- Carries a vehicle's electronics, about 2 kg, and slides out sideways for work on the bench. Datum: the bay's middle, heights from the runners' feet.
- Runners: two channels, webs 322 mm apart inside and 18.8 high inside. Their feet reach in to 264 mm apart, their heads to 300.
- Outer end: two lugs at 293.5 mm from the middle, with M5 threads at ±158.5 mm, height 49.5. Connectors on the outer cover hang down to height 91.
- Inner end: a docking plug, 236 × 40 mm, with its back 8 mm past the middle and M5 threads at ±108 mm, height 43.5. The two outer screws pull it home.
- On top: nine cased units with two M4 ears each, the largest 110 × 70 mm, and a 120 × 80 mm board with M3 holes at 110 × 70. Three motor drivers give off heat.
- Closed bay, shocks of 7 g; 100 a year.

A drawer that also spreads the drivers' heat wants to be one piece of aluminium: 3 mm 5052 sheet, laser cut and folded up on all four sides.

The side lips are 18 mm high and 320 mm apart outside. In the runners that leaves 1 mm to each side and 0.8 upward, so the drawer slides but can't tip. The front rises to height 67.5, under the connectors. It has a 90 × 26 mm hand hole and two 7 mm holes, whose play lets the plug find its socket. The back is 250 mm wide and holds the plug on two screws, so the pull of the front's screws goes straight through the sheet.

Some fixings fall over the runners' feet, so nothing may stand out below. The 18 holes of 4 mm take flush M4 studs, and four of 4.2 mm take clinched standoffs for the board. Across the 264 mm between the feet, 7 g on 2 kg, or about 140 N, bends the floor by about 0.7 mm.

The part in FreeCAD (millimetres):

```python
"""Electronics plate."""

import math
import FreeCAD as App
import Part
from FreeCAD import Vector

ENDS = (-1, 1)  # along x: the vehicle's front, rear
SIDES = (-1, 1)  # along y: the vehicle's left, right; the drawer's front is at +y
CORNERS = [(end, side) for end in ENDS for side in SIDES]
CLEAR = {3: 3.4, 4: 4.5, 5: 5.5, 6: 6.6}  # clearance holes for metric screws
CLINCH_HOLE = {3: 4.2, 5: 6.4}
FLOAT_HOLE = 7  # takes up the welded frame's error round an M5 or M6 screw
TUBE = 25
FRAME_BOTTOM = 96
RUNNER_T = 1.5
RUNNER_WEB_X = 161
DRAWER_Y, DRAWER_LIP, DRAWER_PLAY = 293.5, 18, (1, 0.8)  # where a drawer's front bears; its play to each side and upward
SHELF_TOP = FRAME_BOTTOM + TUBE + RUNNER_T
LUG_SCREW_X = 158.5
DRAWER_SCREW_Z = 172
LUG_EDGE = 8.5
FRONT_HALF_W, FRONT_TOP, GRIP, GRIP_Z = 143, 190, (90, 26), 157
PANEL_T, PANEL_END_Y = 3, -2
DOCK_Z = 166
DOCK_SCREW_X = 108
BACK_HALF_W = 125
DOCK_PLUG_Y = PANEL_END_Y - 2 * PANEL_T  # the back of the docking plug
BOARD_HOLES = (110, 70)
BOARD_AT = (88, 192)
WHEEL_DRIVER = ((110, 70, 32), {"supply": (-35, -18), "motor": (35, -18), "safety": (35, 18), "can in": (-35, 18), "can out": (0, 18)})
STEER_DRIVER = ((80, 56, 28), {"supply": (25, -14), "motor": (-25, -14), "can in": (0, 14), "can out": (-25, 14)})
CONVERTER = ((74, 40, 28), {"plus": (-26, 0), "minus": (0, 0), "out": (26, 0)})
CONTACTOR = ((56, 44, 56), {"in": (-18, 10), "out": (18, 10), "coil": (0, -12)})
FUSE_BLOCK = ((60, 36, 26), {"main in": (-20, -9), "main out": (20, -9), "logic out": (-20, 9), "outlet out": (20, 9)})
BUS_BLOCK = ((160, 26, 22), {name: (20 * k - 70, 0) for k, name in enumerate(("battery", "contactor", "left", "right", "steering", "converter", "outlet", "chopper"))})
RADIO = ((30, 50, 14), {"out": (0, 16), "front": (0, 0), "rear": (0, -16)})
SAFETY_RELAY = ((110, 46, 36), {name: (20 * k - 40, y) for y, row in ((-13, ("front bar", "rear bar", "stop", "left brake", "right brake")), (13, ("left driver", "right driver", "board", "reset", "contactor")))
                                for k, name in enumerate(row)} | {"lever": (30, 0), "chopper switch": (-30, 0)})
UNITS = {  # middle on the plate
    "left driver": (WHEEL_DRIVER, (-76, 114)), "right driver": (WHEEL_DRIVER, (76, 114)), "steering driver": (STEER_DRIVER, (-92, 180)),
    "converter": (CONVERTER, (-90, 24)), "contactor": (CONTACTOR, (100, 258)), "fuse": (FUSE_BLOCK, (-100, 244)),
    "bus": (BUS_BLOCK, (0, 63)), "radio": (RADIO, (-6, 190)), "safety": (SAFETY_RELAY, (45, 24)),
}
EAR = 6
UNIT_STUDS = [(x + way * (unit[0][0] / 2 + EAR), y) for unit, (x, y) in UNITS.values() for way in (-1, 1)]
STANDOFFS = [(BOARD_AT[0] + end * BOARD_HOLES[0] / 2, BOARD_AT[1] + side * BOARD_HOLES[1] / 2) for end, side in CORNERS]


def rounded(corners):
    """The face inside square corners, each given as a point and its radius."""
    starts, mids, ends = [], [], []
    for i, (point, radius) in enumerate(corners):
        u = (corners[i - 1][0] - point).normalize()
        v = (corners[(i + 1) % len(corners)][0] - point).normalize()
        starts.append(point + u * radius)
        mids.append(point + (u + v) * (radius * (1 - math.sqrt(0.5))))
        ends.append(point + v * radius)
    edges = []
    for i, (point, radius) in enumerate(corners):
        edges.append(Part.LineSegment(ends[i - 1], starts[i]).toShape())
        if radius:
            edges.append(Part.Arc(starts[i], mids[i], ends[i]).toShape())
    return Part.Face(Part.Wire(edges))


def folded(points, thickness):
    """The section of bent sheet along a middle line with square bends that all turn the same way; the inside radius is one thickness."""
    ways = [(b - a).normalize() for a, b in zip(points, points[1:])]
    inward = [ways[1]] + [b - a for a, b in zip(ways, ways[1:])] + [ways[-2] * -1]
    bends = range(1, len(points) - 1)
    inside = [(p + d * (thickness / 2), thickness if i in bends else 0) for i, (p, d) in enumerate(zip(points, inward))]
    outside = [(p - d * (thickness / 2), 2 * thickness if i in bends else 0) for i, (p, d) in enumerate(zip(points, inward))]
    return rounded(inside + outside[::-1])


def pins(centres, diameter, depth, direction):
    return [Part.makeCylinder(diameter / 2, depth, centre, direction) for centre in centres]


DOCK_SCREWS = [(end * DOCK_SCREW_X, DOCK_Z) for end in ENDS]


def drawer_front(thickness):
    """The front that is folded up at +y, with a hand hole, and two ears for the screws into the lugs. z = 0 is the drawer's underside."""
    middle, top, ears = thickness / 2, FRONT_TOP - SHELF_TOP, DRAWER_SCREW_Z - LUG_EDGE - SHELF_TOP
    through = Vector(0, thickness, 0)
    sheet = folded([Vector(-FRONT_HALF_W, y, z) for y, z in ((DRAWER_Y - 3 * thickness, middle), (DRAWER_Y + middle, middle), (DRAWER_Y + middle, ears))], thickness)
    front = sheet.extrude(Vector(2 * FRONT_HALF_W, 0, 0))

    half_w = LUG_SCREW_X + LUG_EDGE
    band = rounded([(Vector(x, DRAWER_Y, z), 4) for x, z in ((-half_w, ears), (half_w, ears), (half_w, top), (-half_w, top))])
    front = front.fuse(band.extrude(through)).removeSplitter()

    r, z = GRIP[1] / 2, GRIP_Z - SHELF_TOP
    x = GRIP[0] / 2 - r
    slot = Part.Face(Part.Wire([
        Part.LineSegment(Vector(-x, DRAWER_Y, z - r), Vector(x, DRAWER_Y, z - r)).toShape(),
        Part.Arc(Vector(x, DRAWER_Y, z - r), Vector(x + r, DRAWER_Y, z), Vector(x, DRAWER_Y, z + r)).toShape(),
        Part.LineSegment(Vector(x, DRAWER_Y, z + r), Vector(-x, DRAWER_Y, z + r)).toShape(),
        Part.Arc(Vector(-x, DRAWER_Y, z + r), Vector(-x - r, DRAWER_Y, z), Vector(-x, DRAWER_Y, z - r)).toShape(),
    ]))
    screws = [Vector(end * LUG_SCREW_X, DRAWER_Y, DRAWER_SCREW_Z - SHELF_TOP) for end in ENDS]
    return front.cut([slot.extrude(through)] + pins(screws, FLOAT_HOLE, thickness, Vector(0, 1, 0)))


def make_electronics_plate():
    """A drawer that carries the drivers and spreads their heat; its lips run in the runners, its underside is flush, and its back carries the dock's plug."""
    lip, middle, back = RUNNER_WEB_X - DRAWER_PLAY[0] - PANEL_T / 2, PANEL_T / 2, DOCK_PLUG_Y + PANEL_T / 2
    tray = folded([Vector(x, PANEL_END_Y, z) for x, z in ((-lip, DRAWER_LIP), (-lip, middle), (lip, middle), (lip, DRAWER_LIP))], PANEL_T)
    plate = tray.extrude(Vector(0, DRAWER_Y - PANEL_END_Y - 2 * PANEL_T, 0))
    rear = folded([Vector(-BACK_HALF_W, y, z) for y, z in ((PANEL_END_Y + PANEL_T, middle), (back, middle), (back, DOCK_Z + 10 - SHELF_TOP))], PANEL_T)
    plate = plate.fuse([drawer_front(PANEL_T), rear.extrude(Vector(2 * BACK_HALF_W, 0, 0))]).removeSplitter()

    holes = pins([Vector(x, 0, z - SHELF_TOP) for x, z in DOCK_SCREWS], CLEAR[5], -DOCK_PLUG_Y, Vector(0, -1, 0))
    for centres, diameter in ((UNIT_STUDS, 4), (STANDOFFS, CLINCH_HOLE[3])):
        holes += pins([Vector(x, y, 0) for x, y in centres], diameter, PANEL_T, Vector(0, 0, 1))
    return plate.cut(holes).removeSplitter()


result = make_electronics_plate()
Part.show(result)
```
